In a pool robot's sealed, dry hull, a gearmotor turns a disc of magnets that drives a second disc through the hull wall. This part joins the magnet disc to the gearmotor's shaft. Distances run from the shaft's shoulder.

- Shaft: 12 mm, 21 mm long, shoulder 15 mm across, M5 thread in its end.
- Key: 4 mm wide, from 2.5 to 18.5 mm, its top 7.5 mm from the axis.
- Steel magnet plate: 88 mm across, 4 mm thick, bore 28 mm, rear face at 20 mm. It has three 4.5 mm holes on a 39 mm circle for M4 screws.
- A 3 mm spacer disc covers the plate and the middle. The shaft's M5 end screw clamps through it.
- Gearbox screw heads leave 30 mm across free over the first 4 mm.
- Loads: 3.1 N m, and 150 N pulling away from the gearbox.
- 3,000 a year.

The hub has to carry torque through the key and hold the plate true against a 150 N pull. At 3.1 N m the key presses with 3,100 / 6 = 517 N on about 1.5 x 12 mm, or 29 MPa. Aluminium 6061-T6 takes that easily, and it turns, broaches and taps quickly.

The boss is 24 mm across, which clears the gearbox screws and leaves 4.2 mm over the keyway. The keyway is 0.3 mm higher than the key, so the bore alone centres the hub.

A 48 mm flange, 6 mm thick, backs the plate and gives the M4 threads their length. A 27.8 mm spigot centres the plate and ends flush with its front. That puts the hub's end 3 mm beyond the shaft's, so the end screw pulls the hub against the shoulder and not the spacer against the shaft.

Seat, spigot and bore are turned in one chucking, so the magnets run true to the shaft.

CAD program (CadQuery, mm):

```python
"""Magnet hub. Keyed to the gearmotor's shaft, and drawn against its shoulder by the end screw, which takes the magnets' pull.

The shaft lies along z and points to +z, with its shoulder at z = 65.
"""

import cadquery as cq

PLATE_BORE = 28
PLATE_T = 4
PLATE_SCREW_R = 19.5
DRY_PLATE = 89
DRY_HUB_IN, DRY_HUB_D, DRY_FLANGE_D, DRY_FLANGE_T = 65, 24, 48, 6
GEAR_SHAFT_D = 12
KEY_W = 4
KEYWAY_TOP = 7.8
DRY_HUB_OUT = DRY_PLATE


def dry_hub_profile():
    seat = DRY_PLATE - PLATE_T
    flange, pilot, hub = DRY_FLANGE_D / 2, PLATE_BORE / 2 - 0.1, DRY_HUB_D / 2
    bore = GEAR_SHAFT_D / 2
    return [
        (bore, DRY_HUB_IN + 0.4),
        (bore + 0.4, DRY_HUB_IN),
        (hub - 0.5, DRY_HUB_IN),
        (hub, DRY_HUB_IN + 0.5),
        (hub, seat - DRY_FLANGE_T),
        (flange, seat - DRY_FLANGE_T),
        (flange, seat),
        (pilot, seat),
        (pilot, DRY_HUB_OUT - 0.5),
        (pilot - 0.5, DRY_HUB_OUT),
        (bore, DRY_HUB_OUT),
    ]


length = DRY_HUB_OUT - DRY_HUB_IN

keyway = (
    cq.Workplane("XY", origin=(0, 0, DRY_HUB_IN))
    .center(KEYWAY_TOP / 2, 0)
    .rect(KEYWAY_TOP, KEY_W)
    .extrude(length)
)

plate_screws = (
    cq.Workplane("XY", origin=(0, 0, DRY_HUB_IN))
    .polarArray(PLATE_SCREW_R, 90, 360, 3)
    .circle(4 / 2)
    .extrude(length)
)

hub = (
    cq.Workplane("XZ")
    .polyline(dry_hub_profile())
    .close()
    .revolve(360, (0, 0, 0), (0, 1, 0))
    .cut(keyway)
    .cut(plate_screws)
)

result = hub
```
